Purpose: joins a thumb lock to the sliding tube of a hedge-shear handle and guides the fixed tube that runs inside. Datum: the housing's front end and the tubes' common axis, mm.

- Sliding tube, oval 31 x 21, starts at 4; a 3 mm pin from behind at 12 fixes it.
- Fixed tube, oval 26 x 16.2, passes out of the front and bears sideways with 54 N.
- Lever: turns on a 3 mm axle at 33, 14.5 above the axis. Its nose is 15 wide, reaches 26.5 ahead of the axle and rests level with it. Its thumb pad is 37 wide and starts 7 behind the axle; pressed, it swings 8° and stops on the housing's top, 13.5 above the axis.
- Lock pin: 5 mm, moves vertically at 11.5.
- Coil spring: 8 mm outside, stands on the sliding tube at 53, under the lever.
- Grit and rain; gloved hands.
- Same piece for both handles: 120,000 a year.

Bore, guide, axle supports and lever slot in one piece call for a moulding. PA6 with 30% glass keeps the axle holes firm and wears well enough as a guide.

The body is 75 mm long. Its long bore needs draft, which takes the wall from nearly 3 mm in front to about 2 mm at the rear, so six straight ribs inside grip the tube. At the front a 4 mm lip stops the sliding tube and guides the fixed one with 0.2 mm of play a side.

Two cheeks carry the axle. The slot between them is 15.6 mm wide at the axle, leaving 3.7 mm of wall a side, and 8 mm bosses add length to the axle's holes. Ahead of the axle the slot has a floor at axle height, on which the nose rests. A 5.4 mm hole through that floor guides the lock pin.

A 9 mm opening at 53 mm lets the spring stand on the tube itself.

The model, in CadQuery:

```python
"""Lock housing."""

from math import cos, radians, tan
import cadquery as cq

DRAFT, CORE_DRAFT = 1, 0.6
INNER = (26, 16.2)
OUTER = (31, 21)
SLIDE_PLAY, LEAD_IN = 0.2, 3.5
RIB_W, RIB_ANGLE, RIB_PRESS, RIB_LOW = 1.2, 62, 0.05, 0.15  # ribs that centre a tube in a drafted bore; a pin or snap holds it
HOUSING_AT = 85
AXLE_AT = 118
PANEL_R = 3.5
HOUSING_L, HOUSING_WALL, LIP, RIM_L, RIM_H = 75, 3, 4, 4, 0.8
CHEEK_W, CHEEK_L, CHEEK_H, CHEEK_RAMP, BOSS_D, BOSS_SPAN = 23, 36, 22, 20, 8, 27
PEG_AT = 12
PEG_D = 3
AXLE_D = 3
AXLE_Z = 14.5
LEVER_PLAY = 0.3
NOSE_W = 15
NOSE_L = 26.5
NOSE_STEP = (10, 4)  # ahead of this ramp the nose lies on the housing's floor, level with the axle
PAD_FROM = 7
LATCH_ARM = 21.5
GUIDE_HOLE = 5.4
SPRING_ARM = 20
SPRING_D = 8
HOUSING = tuple(size + 2 * HOUSING_WALL for size in OUTER)


def grown(size, by):
    return size[0] + 2 * by, size[1] + 2 * by


def oval(size, start, end, draft=0, edge=0):
    """An oval bar along Y that widens by draft toward its end, with edges rounded."""
    length = abs(end - start)
    plane = cq.Plane((0, end, 0), (1, 0, 0), (0, -1 if end > start else 1, 0))
    bar = (
        cq.Workplane(plane)
        .slot2D(*grown(size, length * tan(radians(draft))))
        .extrude(length, taper=draft)
    )
    if edge:
        bar = bar.faces("|Y").edges().fillet(edge)
    return bar


def socket(tube, floor, mouth, short=2):
    """A drafted bore whose six straight ribs grip the tube; they start short of the mouth, with a lead-in."""
    flat = (tube[0] - tube[1]) / 2
    length = mouth - short - floor
    bore = oval(grown(tube, RIB_LOW), floor, mouth, CORE_DRAFT)
    core = cq.Workplane("XZ", origin=(0, floor, 0)).slot2D(*grown(tube, -RIB_PRESS)).extrude(-length)
    for side in (1, -1):
        ribs = (
            cq.Workplane("XZ", origin=(side * flat, floor, 0))
            .polarArray(tube[1] / 2 + 2, 90 - side * 90 - RIB_ANGLE, 2 * RIB_ANGLE, 3)
            .rect(6, RIB_W)
            .extrude(-length)
        )
        bore = bore.cut(ribs.cut(core))
    return bore.union(oval(grown(tube, RIB_LOW - 0.5), mouth - (short + LEAD_IN), mouth - (short - 0.5), 10))


def panel_blends(size, band, start, end):
    """The round corners of the two sunk panels that lie beside a band, between two rims."""
    side, bow = band / 2, PANEL_R * (1 - cos(radians(45)))
    return (
        cq.Workplane("XY")
        .moveTo(0, start)
        .lineTo(side + PANEL_R, start)
        .threePointArc((side + bow, start + bow), (side, start + PANEL_R))
        .lineTo(side, end - PANEL_R)
        .threePointArc((side + bow, end - bow), (side + PANEL_R, end))
        .lineTo(0, end)
        .mirrorY()
        .extrude(size[1])
        .intersect(oval(size, start, end))
    )


def housing_bore():
    seat = cq.Workplane("XY", origin=(0, LIP, -OUTER[1] / 2 - HOUSING_WALL)).box(
        2 * PEG_D, PEG_AT, HOUSING_WALL, centered=(True, False, False)
    )  # a seat round the grooved pin
    return socket(OUTER, LIP, HOUSING_L).cut(seat)


axle, slot = AXLE_AT - HOUSING_AT, NOSE_W + 2 * LEVER_PLAY

# the cheeks
foot = (CHEEK_W + 0.5) / 2
top = foot - CHEEK_H * tan(radians(DRAFT))
cheeks = (
    cq.Workplane("XZ")
    .polyline([(-foot, 0), (foot, 0), (top, CHEEK_H), (-top, CHEEK_H)])
    .close()
    .extrude(-HOUSING_L)
    .edges("|Y")
    .edges(">Z")
    .fillet(1.2)
)
ramp = (
    cq.Workplane("YZ")
    .polyline([(0, 0), (CHEEK_L + CHEEK_H * tan(radians(CHEEK_RAMP)), 0), (CHEEK_L, CHEEK_H), (0, CHEEK_H)])
    .close()
    .extrude(CHEEK_W, both=True)
)
housing = cheeks.intersect(ramp)

# the axle's bosses run down into the body
foot = (BOSS_D + 1) / 2
top = foot - AXLE_Z * tan(radians(2))
bosses = (
    cq.Workplane("YZ")
    .polyline([(axle - foot, 0), (axle + foot, 0), (axle + top, AXLE_Z), (axle - top, AXLE_Z)])
    .close()
    .extrude(BOSS_SPAN / 2, both=True)
    .union(cq.Workplane("YZ", origin=(0, axle, AXLE_Z)).circle(BOSS_D / 2).extrude(BOSS_SPAN / 2, both=True))
)
housing = housing.union(bosses).union(oval(HOUSING, 0, HOUSING_L))
for start in (0, axle + 1, HOUSING_L - RIM_L):
    housing = housing.union(oval(grown(HOUSING, RIM_H), start, start + RIM_L, edge=RIM_H + 0.3))
housing = housing.union(panel_blends(grown(HOUSING, RIM_H - 0.3), CHEEK_W, RIM_L - 0.5, axle + 1.5))

# the lever's slot: open to the bore at the axle, with a floor under the nose
room_l = NOSE_L + PAD_FROM + 2
room = (
    cq.Workplane("XY", origin=(0, axle - NOSE_L - LEVER_PLAY + room_l / 2, HOUSING_WALL))
    .placeSketch(cq.Sketch().rect(slot - 0.2, room_l).vertices().fillet(1))
    .extrude(CHEEK_H, taper=-CORE_DRAFT)
)
floor = (
    cq.Workplane("XY")
    .rect(CHEEK_W, 2 * (axle - NOSE_STEP[0] - LEVER_PLAY))
    .extrude(AXLE_Z, taper=3)
)

result = (
    housing.cut(room.cut(floor))
    .cut(cq.Workplane("XY", origin=(0, axle - LATCH_ARM, 0)).circle(GUIDE_HOLE / 2).extrude(CHEEK_H))
    .cut(housing_bore())
    .cut(oval(grown(INNER, SLIDE_PLAY), LIP, 0, DRAFT))
    .cut(cq.Workplane("XY", origin=(0, axle + SPRING_ARM, 0)).circle(SPRING_D / 2 + 0.5).extrude(CHEEK_H))
    .cut(cq.Workplane("XY", origin=(0, PEG_AT, 0)).circle(PEG_D / 2).extrude(-CHEEK_H))
    .cut(cq.Workplane("YZ", origin=(0, axle, AXLE_Z)).circle(AXLE_D / 2).extrude(BOSS_SPAN / 2, both=True))
)
```
